Customers change the fingers on a gripper's jaws often, and each finger must return to the same place. Two of these small parts locate each finger; its screws only clamp.
- Jaw: round seat, 6 H7, 2.5 mm deep, with an M4 thread below it.
- Finger: round seat, 6 H7, 2.5 mm deep, on the same axis.
- The M4 finger screw passes through the middle.
- The jaw and finger faces must meet without the part bottoming in both seats.
- Side load: up to 469 N on a finger. One of the two may have to take it all.
- Pushed in by hand, without tools; coolant mist.
- 3,000 a year.

With 5 mm of seat depth in all, a length of 4.5 mm fills the jaw's seat and stands 2 mm into the finger. That leaves 0.5 mm, so the faces meet first.

The bore is 4.2 mm, which lets an M4 screw through and leaves a wall of 0.9 mm. Less its 0.3 mm chamfer, the part bears on 1.7 mm of the finger's seat. If one takes the whole 469 N, the pressure is 469 / (6 × 1.7) = 46 MPa, which is low for steel.

C45 is turned from bar, hardened against dents from finger changes, and blackened. At 3,000 a year, grinding the outside centreless is the quick way to a close fit. The diameter is 5.99 mm, a push fit by hand in 6 H7. Both ends are chamfered alike, so it can go in either way round.

The model, in build123d:

```python
"""Centring sleeve."""

from build123d import *

EDGE = 0.3
SLEEVE_D = 6
SLEEVE_BORE = 4.2
SLEEVE_L = 4.5
SLEEVE_PLAY = 0.01
UP = (Align.CENTER, Align.CENTER, Align.MIN)

with BuildPart() as sleeve:
    Cylinder((SLEEVE_D - SLEEVE_PLAY) / 2, SLEEVE_L, align=UP)
    chamfer(sleeve.edges().filter_by(GeomType.CIRCLE), EDGE)
    Cylinder(SLEEVE_BORE / 2, SLEEVE_L, align=UP, mode=Mode.SUBTRACT)

result = sleeve.part
```
